A motion platform has an electronics board for every two hydraulic jacks. Each board needs a housing on the machine's base, in a hall with oil mist and passing feet.

- The housing stands on a flat steel beam top, 400 mm wide, with two M8 threads 380 mm apart along the beam. Take the point midway between them as datum.
- The board is 100 × 160 mm, centred on the datum with its long side along the beam. Its four holes are at ±45 and ±75 mm, and it stands on 10 mm press-in standoffs that need 4.2 mm holes.
- Leave at least 80 mm clear above the board for plugs and wiring.
- Four cables of 10 to 17 mm enter through M25 glands, 29 mm across flats: three at one end, one at the other.
- A flat lid must come off from above with M6 screws.
- 60 are needed a year.

Sixty a year suits laser-cut and folded sheet, with no tooling. I use 2.5 mm DC01 steel, painted, which stands up to knocks at floor level.

The box is 240 × 500 × 110 mm, and 293 mm wide over its lips. Above a board on 10 mm standoffs that leaves more than 95 mm. The length gives stiff cables room to bend between gland and board, and keeps the two 9 mm mounting holes, at ±190 mm, clear of the board so a key reaches them from above.

The long walls end in lips turned outward. They carry four clinch nuts for the lid, at ±136 and ±200 mm, so the nuts take no room inside and the opening stays full width. The end walls rise level with the lips.

The gland holes are 60 mm up, and the three at one end are 65 mm apart, which leaves room for a spanner on 29 mm hexagons. They are cut at 25.5 mm: at 25 mm, the thread's own diameter, the glands would jam in the paint. Walls no longer than their bends would leave the corners open by nearly 8 mm, over the full height. That would let oil mist in to the board, and is too wide for sealant alone. So above the bends each long wall, with its lip, runs on by 5 mm at both ends, and each end wall by 8 mm at both sides. They meet within 0.5 mm and are welded before the box is painted; sealant then closes the small notches at the foot.

The model, in CadQuery:

```python
"""Driver box."""

import math
import cadquery as cq

BOTH = (-1, 1)
CLEAR = {3: 3.4, 5: 5.5, 6: 6.6, 8: 9, 10: 11, 12: 13.5, 16: 17.5, 24: 26}  # ISO 273 medium
CLINCH_SHANK = 8.7

BOX_SIZE = (240, 500, 110)
BOX_T = 2.5
BOX_SCREWS, LID_SCREWS, BOX_GLANDS = [(0, s * 190) for s in BOTH], [(u * 136, v * 200) for u in BOTH for v in BOTH], [(-60, -1), (70, -1), (70, 1), (5, -1)]
BOX_GLAND_Z, BOX_GLAND_D = 60, 25.5  # the holes leave room for paint round an M25 thread
BOARD_HOLES = [(u * 45, v * 75) for u in BOTH for v in BOTH]

BOX_LIP = 24
CORNER_GAP, CORNER_NOTCH = 0.5, 8  # the seam that is welded up each corner, and the notch at its foot that keeps the bends apart

x, y, t = BOX_SIZE[0] / 2 - 2 * BOX_T, BOX_SIZE[1] / 2 - 2 * BOX_T, BOX_T
height = BOX_SIZE[2]
across, along = BOX_SIZE[0] / 2, BOX_SIZE[1] / 2 - t - CORNER_GAP  # half the end walls, which cover the long walls' ends, and half the long walls
c = math.sqrt(0.5)

# only above its bend does a wall reach the corners
notches = (
    cq.Workplane("XY")
    .rarray(BOX_SIZE[0], BOX_SIZE[1], 2, 2)
    .box(2 * CORNER_NOTCH, 2 * CORNER_NOTCH, 4 * BOX_T)
)

# long wall with its bend and outward lip
lip_x = x + 3 * t
long_wall = (
    cq.Workplane("XZ")
    .moveTo(x, 0)
    .threePointArc((x + 2 * t * c, 2 * t * (1 - c)), (x + 2 * t, 2 * t))
    .lineTo(x + 2 * t, height - 2 * t)
    .threePointArc((lip_x - t * c, height - 2 * t + t * c), (lip_x, height - t))
    .lineTo(lip_x + BOX_LIP, height - t)
    .lineTo(lip_x + BOX_LIP, height)
    .lineTo(lip_x, height)
    .threePointArc((lip_x - 2 * t * c, height - 2 * t + 2 * t * c), (x + t, height - 2 * t))
    .lineTo(x + t, 2 * t)
    .threePointArc((x + t * c, 2 * t - t * c), (x, t))
    .close()
    .extrude(along, both=True)
    .cut(notches)
)

# end wall with its bend
end_wall = (
    cq.Workplane("YZ")
    .moveTo(y, 0)
    .threePointArc((y + 2 * t * c, 2 * t * (1 - c)), (y + 2 * t, 2 * t))
    .lineTo(y + 2 * t, height)
    .lineTo(y + t, height)
    .lineTo(y + t, 2 * t)
    .threePointArc((y + t * c, 2 * t - t * c), (y, t))
    .close()
    .extrude(across, both=True)
    .cut(notches)
)

piece = (
    cq.Workplane("XY")
    .rect(2 * x, 2 * y)
    .extrude(t)
    .union(long_wall)
    .union(long_wall.mirror("YZ"))
    .union(end_wall)
    .union(end_wall.mirror("XZ"))
)

# holes in the floor
piece = piece.cut(cq.Workplane("XY").pushPoints(BOX_SCREWS).circle(CLEAR[8] / 2).extrude(t))
piece = piece.cut(cq.Workplane("XY").pushPoints(BOARD_HOLES).circle(4.2 / 2).extrude(t))

# cable glands in the end walls
for u, v in BOX_GLANDS:
    gland = (
        cq.Workplane("XZ", origin=(u, v * BOX_SIZE[1] / 2, BOX_GLAND_Z))
        .circle(BOX_GLAND_D / 2)
        .extrude(v * 12)
    )
    piece = piece.cut(gland)

# holes for M6 self-clinching nuts in the lips
piece = piece.cut(
    cq.Workplane("XY", origin=(0, 0, height))
    .pushPoints(LID_SCREWS)
    .circle(CLINCH_SHANK / 2)
    .extrude(-10)
)

result = piece
```
